This panel closes the long side of a mobile robot's base. Positions are along the side from its middle, out from the base's centreline, and up from the floor.

- It screws to a steel rail whose face is 220 out, with M5 threads at −220, 0 and 220 along, 203 up.
- A laser scanner looks along the side: beyond 226 out, everything from 190 to 210 up stays free.
- It carries a light strip, 680 x 30 x 4 mm, that shines outward.
- At −370 along it meets a corner cover whose nose is 288 out from 163 to 177 up. At +383 along, 228 out, stands the scanner, 47 in radius.
- Drive wheel: 125 mm across, outer face 240.5 out, at the middle.
- Casters swing 101 mm round axes at ±290 along, 203 out, and are 125 high.
- Floor clearance at least 40 mm. 100 a year; it takes knocks.

A panel this large, at 100 a year, suits vacuum forming: ABS takes knocks, and one simple form is enough. The wall is 3 mm after forming.

The section follows the corner cover's nose at 288 mm out. From there a shelf runs inward to 223 mm, rising from 177 to 190 mm. It carries the light strip and stays under the scanner's beam, and its slope of 11 degrees lets the sheet off the form. Above it a short upright wall lies against the rail, with three 6.6 mm holes for M5.

Below the nose the wall leans in to 261 mm out at the foot, which still clears the drive wheel by 17 mm. The router then trims the outline. Toward both ends the lower edge rises to more than 140 mm, so that the casters can swing out beneath it. In the middle it dips in a flat curve to 50 mm above the floor. One end stops 1 mm short of the corner cover; the other is cut back round the scanner.

CAD program (OpenSCAD, mm):

```openscad
// Side skirt. x runs along the side from its middle, z up from the floor; y = 0 lies 215 mm out from the base's centreline, and -y points out.

$fn = 96;

BASE_L = 890;
CORNER_R = 75;
SHELL = 3;
CORNER_Y = BASE_L / 2 - CORNER_R;
HULL = [[58, 48, 0], [66, 153, 16], [73, 163, 8], [73, 177, 6], [8, 190, 3], [8, 212, 0]];
SKIRT_SCREW_Z = 203;
SCREW_D = 6.6;
SIDE_FOOT = 46;
SIDE_SKIRT = [
    [330, 212, 0], [330, 184, 10], [358, 176, 0], [358, 152, 4],
    [215, 146, 36], [190, 66, 24], [0, 44, 900], [-190, 66, 24], [-225, 140, 36],
    [1 - CORNER_Y, 158, 4], [1 - CORNER_Y, 194, 0], [-300, 194, 10], [-300, 212, 0]
];
SIDE_SCREWS = [-220, 0, 220];
ARC_STEPS = 24;  // segments in each rounded corner

function xy(p) = [p.x, p.y];
function unit(v) = v / norm(v);
function left(v) = [-v.y, v.x];
function cross_z(a, b) = a.x * b.y - a.y * b.x;

// The points of a corner rounded to radius r.
function rounded(before, here, after, r) =
    r == 0 ? [here] :
    let (
        back = unit(before - here),
        on = unit(after - here),
        half = acos(back * on) / 2,
        centre = here + unit(back + on) * r / sin(half),
        from = here + back * r / tan(half) - centre,
        start = atan2(from.y, from.x),
        sweep = sign(cross_z(-back, on)) * (180 - 2 * half)
    )
    [for (i = [0 : ARC_STEPS])
        let (angle = start + sweep * i / ARC_STEPS)
        centre + r * [cos(angle), sin(angle)]];

// A face through points [u, v, radius]; the third number rounds that corner.
module outline(points) {
    n = len(points);
    polygon([
        for (k = [0 : n - 1])
            each rounded(xy(points[(k + n - 1) % n]), xy(points[k]), xy(points[(k + 1) % n]), points[k].z)
    ]);
}

// The line [u, v, radius] moved by t to its left, with its radii kept concentric.
function inset(points, t) =
    let (
        last = len(points) - 1,
        ways = [for (k = [0 : last - 1]) unit(xy(points[k + 1]) - xy(points[k]))]
    )
    [for (k = [0 : last])
        let (
            p = points[k],
            a = ways[max(k - 1, 0)],
            b = ways[min(k, last - 1)],
            shift = (left(a) + left(b)) * t / (1 + a * b)
        )
        [p.x + shift.x, p.y + shift.y, p.z == 0 ? 0 : p.z - t * sign(cross_z(a, b))]];

// A skirt's section in y and z, its outside toward -y; with a wall, its inner face.
function skirt_line(foot, wall, past) =
    let (
        line = inset([[foot, HULL[0].y, 0], for (k = [1 : len(HULL) - 1]) HULL[k]], wall),
        end = len(line) - 1,
        slope = (line[1].x - line[0].x) / (line[1].y - line[0].y)
    )
    [
        [-(line[0].x - slope * past), line[0].y - past, 0],
        for (k = [1 : end - 1]) [-line[k].x, line[k].y, line[k].z],
        [-line[end].x, line[end].y + past, 0]
    ];

// All that lies behind a skirt's outer or inner face.
module skirt_body(foot, wall, past, length) {
    line = skirt_line(foot, wall, past);
    rotate([90, 0, 90])
        linear_extrude(length, center = true)
            outline([
                [wall, line[0].y, 0],
                each line,
                [wall, line[len(line) - 1].y, 0]
            ]);
}

module side_windows() {
    for (x = SIDE_SCREWS)
        translate([x, 0, SKIRT_SCREW_Z])
            rotate([90, 0, 0])
                cylinder(d = SCREW_D, h = CORNER_R + 5);
}

difference() {
    intersection() {
        skirt_body(SIDE_FOOT, 0, 5, BASE_L);
        rotate([90, 0, 0])
            linear_extrude(CORNER_R + 5)
                outline(SIDE_SKIRT);
    }
    skirt_body(SIDE_FOOT, SHELL, 8, BASE_L + 2);
    side_windows();
}
```
